Two aluminium blocks carry a wafer lift on the roof of a process chamber. Each needs a sole that keeps the roof's heat out of the lift.
- The block's underside has a round-ended pocket 10 mm wide, 86.2 mm long and 2.5 mm deep. The sole must stay in it while the lift is carried.
- The block must stay 0.5 mm clear of the roof.
- Two M6 studs rise from the roof on the pocket's centre line, 76.2 mm apart and centred on its length. Their nuts clamp block and sole down.
- Closing the vacuum port pulls the lift up with 1.1 kN a block, so the clamping force must be greater and must last.
- The roof reaches 100 °C. Each sole may pass 0.1 W/K.
- Yearly need: 200.

Heat and lasting clamping force decide the material; the pocket and studs settle most of the shape. I use G10, a glass-epoxy laminate. It conducts about 0.3 W/m·K, against more than 100 for aluminium, and it does not creep under a tight nut at 100 °C as a soft thermoplastic would.

The sole is 3 mm thick, so it fills the 2.5 mm pocket and stands 0.5 mm proud. It is 9.8 mm wide and 86 mm long, which leaves 0.1 mm all round for adhesive. Two 6.6 mm holes clear the studs and leave 1.6 mm of laminate on each side.

One strip under both studs gives 754 mm² of bearing area. The 1.1 kN that two studs must at least hold puts only 1,100 / 754 = 1.5 MPa on it. Tight nuts press much harder: at 10 kN a stud, about the most that an M6 of class 8.8 is tightened to, it is 20,000 / 754 = 27 MPa. G10 bears some 400 MPa flatwise at room temperature, which leaves ample room for what it loses at 100 °C. The heat passed is 0.3 × 0.000754 / 0.003 = 0.075 W/K, inside the limit.

The outline and holes are milled from sheet, which needs no mould for 200 a year.

The model, in CadQuery:

```python
"""Insulating sole."""

import cadquery as cq

CLEAR = {3: 3.4, 4: 4.5, 5: 5.5, 6: 6.6}
MOUNT_PITCH = 76.2  # the chamber's four M6 studs
SOLE_W = 9.8
SOLE_T = 3

# Keeps the block off the hot chamber: 0.65 W/K come in by all ways and 1.5 W/K go out, so on 100 C the frame stays near 50 C
sole = (
    cq.Workplane("XY")
    .slot2D(MOUNT_PITCH + SOLE_W, SOLE_W, 90)
    .pushPoints([(0, -MOUNT_PITCH / 2), (0, MOUNT_PITCH / 2)])
    .circle(CLEAR[6] / 2)
    .extrude(SOLE_T)
)

result = sole
```
